We need 200 a year of the plate that closes the lower end of a plastering robot's sliding mast. The mast is 200 × 40 mm, with M8 threads 60 mm either side of its axis; rails on its sides reach out to 117.5 mm. Behind it stands a rope sheave's bracket, 26 × 40 mm, centred 33.5 mm behind the axis with M6 threads 12 mm either side, which the rope pulls upward with 1.64 kN. The blade carriage lands on the plate with two 20 mm rubber feet, 36 mm in front of the axis and 70 mm either side. A 16 mm buffer sits on top, 39 mm behind and 91 mm to the left. At full height the plate's left end must push a switch roller that starts 119 mm out. On its way up the plate passes the fixed back plate, whose face lies 50 mm behind the axis, and near the top the switch's bracket, 49 mm behind it. The floor is 75 mm below the mast's end.

One flat plate can do all these jobs, so I saw it from 20 mm bar in 6061-T6 and only drill and counterbore it.

Its outline follows what stands on it. It runs from 48 mm behind the axis, just past the buffer, to 58 mm in front, past the carriage's feet. At the rear that leaves only 1 mm to the switch's bracket, and the M8 screws have 0.5 mm of play either way in their holes, so the plate is set square to the mast before they are tightened. At 250 mm wide it covers the side rails' ends and reaches 6 mm under the switch roller.

The rope's pull acts 13.5 mm behind the mast's rear face: 1,640 N × 13.5 mm = 22 N m. Even if only the 40 mm under the bracket carried it, the stress would be 8 MPa.

All four screws enter from below. Their heads sit in counterbores 9 mm deep, so nothing hangs under the plate and 55 mm remain to the floor.

CAD program (FreeCAD, mm):

```python
"""Foot plate. Top on z = 0."""

import FreeCAD as App
import Part
from FreeCAD import Vector

CLEAR = {3: 3.4, 4: 4.5, 5: 5.5, 6: 6.6, 8: 9, 10: 11, 12: 13}
SUNK = {4: 8, 5: 10, 6: 11, 8: 14, 10: 17}  # counterbores for ISO 4762 heads
PLATE = 20  # aluminium flat bar
MAST_D = 40
END_W = 250
FOOT_X = (-48, 58)
RAIL_Y = 60
HEAD_DEPTH = 9
FOOT_FORK_T = 26
FOOT_FORK_SCREW_Y = 12
FOOT_SHEAVE_X = -MAST_D / 2 - 0.5 - FOOT_FORK_T / 2
END_BOLTS = [(0, v * RAIL_Y) for v in (-1, 1)]
FOOT_FORK_BOLTS = [(FOOT_SHEAVE_X, v * FOOT_FORK_SCREW_Y) for v in (-1, 1)]


def block(x0, x1, y0, y1, z0, z1):
    return Part.makeBox(x1 - x0, y1 - y0, z1 - z0, Vector(x0, y0, z0))


def holes(shape, centres, d, a, b):
    a, b = sorted((a, b))
    for x, y in centres:
        shape = shape.cut(Part.makeCylinder(d / 2, b - a, Vector(x, y, a)))
    return shape


def sunk(shape, centres, size, mouth, far, depth):
    """Counterbored holes for cap screws."""
    shape = holes(shape, centres, CLEAR[size], mouth, far)
    return holes(shape, centres, SUNK[size], mouth, mouth + depth * (1 if far > mouth else -1))


foot = block(*FOOT_X, -END_W / 2, END_W / 2, -PLATE, 0)
foot = sunk(foot, END_BOLTS, 8, -PLATE, 0, HEAD_DEPTH)
foot = sunk(foot, FOOT_FORK_BOLTS, 6, -PLATE, 0, HEAD_DEPTH)

result = foot
Part.show(result)
```
